A small diaphragm pump moves the air in our cordless pipette controller. This part joins its crank to its diaphragm.

Measure from the motor's axis. The crank pin is brass, 4 mm in diameter and 3.7 mm long, and circles at 0.8 mm radius. At mid-stroke the diaphragm's middle plane lies 11.5 mm from the axis, square to the stroke. Nothing else guides the part, so the diaphragm must let it rock.

The silicone diaphragm has a 3.6 mm centre hole. Round it is a bead 1.1 mm thick and 6.2 mm across, to be clamped to 0.95 mm. A loose clamp plate, 8 mm across with a 2.1 mm hole, lies on the far side. A countersunk thread-forming screw, 2 x 8 mm, holds it to the part and reaches 6.55 mm past the plate. The part works through a 16 mm opening in the pump's frame.

Pressure reaches 0.3 bar either way on an effective 117 mm², so the load is 0.03 x 117 = 3.5 N, reversing at about 2,800 rpm. The handpiece runs on and off for eight hours a day at 10 to 35 °C. Plan for 30,000 a year.

The rod turns the pin's 0.8 mm circle into a 1.6 mm stroke. It is moulded in acetal, which runs on a greased brass pin without a separate bearing.

The eye is 4.1 mm in bore, 0.1 mm over the pin, and 2.9 mm thick, so it fits within the pin's 3.7 mm length. In its two sides the stress is 3.5 N / (2 x 1.45 x 2.9 mm) = 0.4 MPa, which is low for a load that reverses all day.

Eye and pad are one rigid piece. The rod rocks by atan(0.8 / 11.5) = 4° each way, and the diaphragm takes that, so a second pivot is not needed.

The pad is 8 mm across. From it a 3.6 mm hub passes through the diaphragm and stands 0.95 mm high. The clamp plate comes to rest on the hub, so however hard the screw is driven, the 1.1 mm bead is squeezed by 14% and no more. The screw forms its thread in a 1.6 mm hole, 7.2 mm deep.

The model, in OpenSCAD:

```openscad
// Pump rod. About the diaphragm's centre. The eye is greased.

$fn = 96;
eps = 0.01;

CRANK = 0.8;
PAD_D = 8;
SQUEEZED = 0.95;
REACH = 12 - SQUEEZED / 2;  // from the diaphragm to the motor's axis
CRANK_PIN = 4;

eye = -sqrt(REACH * REACH + CRANK * CRANK);
pad = -SQUEEZED / 2;

module stem() {
    rotate_extrude()
        polygon([
            [0, -7.7], [2.1, -7.7], [2.2, -2.3],
            [PAD_D / 2, pad - 1.2], [PAD_D / 2, pad],
            [1.8, pad], [1.8, -pad], [0, -pad]
        ]);
}

module eye_profile() {
    difference() {
        union() {
            polygon([[-2, eye], [2, eye], [1.5, -7.2], [-1.5, -7.2]]);
            translate([0, eye]) circle(3.5);
        }
        translate([0, eye]) circle(CRANK_PIN / 2 + 0.05);
    }
}

module rod() {
    difference() {
        union() {
            stem();
            rotate([90, 0, 0])
                linear_extrude(height = 2 * 1.45, center = true)
                    eye_profile();
        }
        translate([0, 0, -pad - 7.2])
            cylinder(r = 0.8, h = 7.2 + eps);
    }
}

rod();
```
